In a pipette, a plastic wheel turns the plunger rod through this part. To recalibrate, the laboratory slackens one screw, and the part then turns inside the wheel. Heights are in mm from the ledge in the wheel on which it stands.

- The wheel's bore is 7.12 mm up to 2.8. A steel clamp ring with a 7.00 mm bore follows from 2.8 to 8.8. Its M3 set screw presses on the part at 5.8.
- The upper end also centres the wheel, in a cap's bearing of 7.16 mm from 17.5 to 20, where a ceiling follows.
- The rod is a 3.5 mm hexagon, 4.04 mm over corners, and slides through. The hexagon's upper end stands at 20.5 at rest, set to 10 µL, and at 5.5 when fully pressed; above it the rod is 3 mm round.
- The part must drive the rod at every point of the stroke, with about 30 N·mm.
- Repeated clamping must not dent it out of round. Steam at 121 °C.
- Quantity: 5,000 a year.

Where the hexagon sits is the main choice. When the plunger is fully down, the rod's own hexagon reaches only 5.5 mm above the ledge. So the sleeve's hexagon fills its lowest 10 mm and always keeps at least 5.5 mm of hold. At the upper end it would lose the rod in every stroke.

The rest is drilled 4.2 mm, which clears the rod's corners and lets the broach run out. The hexagon is 3.56 mm across flats, so the rod slides with 0.06 mm of play.

Outside, the sleeve is a plain 6.96 mm cylinder. That gives 0.04 mm in the clamp, close enough that the set screw hardly shifts it sideways, and 0.2 mm in the cap's bearing. At 19.7 mm long it runs 2.2 mm into that bearing and stops 0.3 mm short of the ceiling.

I turn it from 303 stainless. The set screw bears on a wall at least (6.96 - 4.11) / 2 = 1.4 mm thick, where a plastic sleeve would dent and creep in steam.

The model, in build123d:

```python
"""Calibration sleeve."""

from functools import cache
from build123d import *

ROD_AF = 3.5
HEX_BORE, HEX_L, CLEAR_D = ROD_AF + 0.06, 10, 4.2
CLAMP_BORE = 7
SLEEVE_D, SLEEVE_END, SLEEVE_TOP = CLAMP_BORE - 0.04, 86, 105.7


def turned(*points):
    """A body of revolution about z from (radius, height) corners."""
    with BuildPart() as body:
        with BuildSketch(Plane.XZ):
            Polygon(*points, align=None)
        revolve(axis=Axis.Z)
    return body.part


@cache
def make_calibration_sleeve():  # with the clamp's screw slack, the knob turns it, rod and volume screw while the locked counter stands
    top, r = SLEEVE_TOP - SLEEVE_END, SLEEVE_D / 2
    with BuildPart() as sleeve:
        add(turned((0, 0), (r - 0.3, 0), (r, 0.3), (r, top - 0.3), (r - 0.3, top), (0, top)))
        with BuildSketch():
            RegularPolygon(HEX_BORE / 2, 6, major_radius=False)
        extrude(amount=top, mode=Mode.SUBTRACT)
        with Locations((0, 0, top)):
            Hole(CLEAR_D / 2, top - HEX_L)
    return sleeve.part


result = make_calibration_sleeve()
```
